- Two of these end the swing of a truck's steered drive unit if its limit switches fail; 600 a year.
- Datum: the vertical steering axis and the underside of the 15 mm steel deck above the unit.
- What it stops: a round steel dog, 16 mm in diameter, centred 117 mm from the axis, reaching from 14 to 24 mm below the deck. It stands on a gear whose top face is 24 below the deck.
- The dog must run free to 95° from straight ahead, and be stopped between 100 and 105°.
- A limit switch of 12 mm diameter hangs 12 mm below the deck at 102°, also 117 from the axis.
- A bearing ring of 105 mm radius lies inside the dog's path.
- Load: 390 N m of steering torque.

At 117 mm, 390 N m pushes with 3.3 kN. A plain block welded under the deck takes that, so it is sawn from S355 flat bar, 16 x 30 x 22, with no machining.

The 30 mm side lies along the push. The force acts about 18 below the deck, so the root sees 60 N m on 16 x 30, only 25 N/mm².

The height of 22 lets the block overlap the dog by 8 and leaves 2 over the gear. At 16 wide it clears the bearing ring by 4.

Set at 114°, the block meets the dog at 102.7°: half its length and the dog's radius make 23 mm, or 11.3° of the circle. It also stands 3 mm clear of the limit switch.

The model, in OpenSCAD:

```openscad
// Steering stop, drawn about its own middle, which stands 117 from the steering axis. x points away from that axis; z = 0 is the underside of the deck.

$fn = 96;

STOP_BLOCK = [16, 30, 22];

module stop() {
    translate([-STOP_BLOCK[0] / 2, -STOP_BLOCK[1] / 2, -STOP_BLOCK[2]])
        cube(STOP_BLOCK);
}

stop();
```
